- Carries heat from a UV-C LED circuit board into an aluminium heat sink, in a disinfection robot.
- The board is 50 × 180 mm with 3 mm corner radii. It gives off up to 10 W, through fields of filled vias spread over its back.
- Six M3 screws clamp it to the sink. From the board's middle they stand at x = ±20 and y = −84, 0 and 84 mm.
- The tightest sink has a flat-floored pocket, 52 × 212 mm.
- The board's back carries copper circuits, and the sink is metal.
- Boards are replaced in the field, without cleaning or measuring.
- 60 a year.

The joint must pass 10 W, insulate, and come apart cleanly. Paste would need cleaning and metering at each board change, so I use a sheet of filled silicone, cut flat by laser with no tool to pay for.

The vias are spread over the whole back, so the pad takes the board's full outline, 50 × 180 mm with 3 mm corners. That leaves 1 mm a side in the pocket.

It is 0.5 mm thick, enough to take up unevenness between board and sink. Even at a modest 1 W/m K the drop is 10 × 0.0005 / (1 × 0.009) = 0.6 K, so a costly grade gains nothing. Six 3.4 mm holes clear the M3 screws, which then also locate the pad.

The model, in CadQuery:

```python
"""Thermal pad. Filled silicone between an LED board and its heat sink."""

import cadquery as cq

CLEAR = {2.5: 2.9, 3: 3.4, 4: 4.5, 5: 5.5, 12: 12.3, 22: 22.3}
BOARD_CORNER = 3
LED_BOARD = (50, 180)
LED_HOLES = [(x, y) for x in (-20, 20) for y in (-84, 0, 84)]
LED_PAD_T = 0.5

pad = (
    cq.Workplane("XY")
    .rect(*LED_BOARD)
    .extrude(-LED_PAD_T)
    .edges("|Z")
    .fillet(BOARD_CORNER)
    .cut(
        cq.Workplane("XY")
        .pushPoints(LED_HOLES)
        .circle(CLEAR[3] / 2)
        .extrude(-LED_PAD_T)
    )
)

result = pad
```
